A robot mower charges by driving its nose on to a dock. The dock's tongue enters a slot in the nose and touches one metal contact on each end wall. This part is that contact.

- End wall of the slot: flat plastic, about 23 mm deep at mid height and 32 mm high, with a rounded lower corner.
- A 5 mm hole for the lead comes through the wall about 10.5 mm behind the mouth, at mid height. The mouth leans back: 10 mm further up the wall it is only about 9 mm in front of the hole.
- 10 A at 42 V for up to four hours, most days.
- The dock's spring finger rubs along it at each docking and may arrive several millimetres high or low.
- Rain, dew and grass juice; nothing may catch on an edge.
- 2,000 a year.

The dock arrives a little high or low each time, so the contact is a plain target: a flat plate 25 mm high and 16 mm deep. Centred on the lead's hole, it takes up most of the wall's depth and stays clear of its upper and lower edges and of the mouth. It reaches 8 mm forward of the hole, so near its top, where the mouth leans back, the front edge still lies about 1 mm inside the slot. A plate 19 mm deep would reach 9.5 mm forward and stand about 0.5 mm out of the slot there, where it can catch.

Brass conducts well, and the lead can be soldered to its back. That is done before the plate is bonded, and the lead is then threaded through the hole: the soldering heat would soften the plastic wall. At 1 mm thick the plate has 25 mm² across the current's path; 10 A is 0.4 A/mm², so the plate's own resistance hardly warms it. The thickness also keeps it flat on the wall while the finger rubs. Most of the heat arises where the finger touches: at 10 A each milliohm there makes 0.1 W. How warm the plate gets over four hours, with a worn and dirty contact, is still to be measured on the dock.

Bare brass would tarnish in dew and grass juice, so it is nickel-plated. Corners have a 2 mm radius and the edges are tumbled before plating, so that neither finger nor cloth catches. There are no holes or tabs: it bonds flat to the wall. The outline is laser-cut from sheet, without a stamping tool.

The part in build123d (millimetres):

```python
"""Charging contact."""

import math
from build123d import *

def outline(points, plane=Plane.XY):
    """A face through corners (u, v) or (u, v, radius)."""
    face = Face(Wire.make_polygon([(p[0], p[1]) for p in points]))
    for u, v, *r in points:
        if r and r[0]:
            face = face.fillet_2d(r[0], [min(face.vertices(), key=lambda c: math.hypot(c.X - u, c.Y - v))])
    return plane * (face if face.normal_at().Z > 0 else -face)


def rectangle(width, height, radius, plane, u=0, v=0):
    return outline([(u + s * width / 2, v + t * height / 2, radius) for s, t in ((-1, -1), (1, -1), (1, 1), (-1, 1))], plane)


with BuildPart() as part:
    extrude(rectangle(16, 25, 2, Plane.XY), amount=1)  # its front edge stays inside the slot's leaning mouth

result = part.part
```
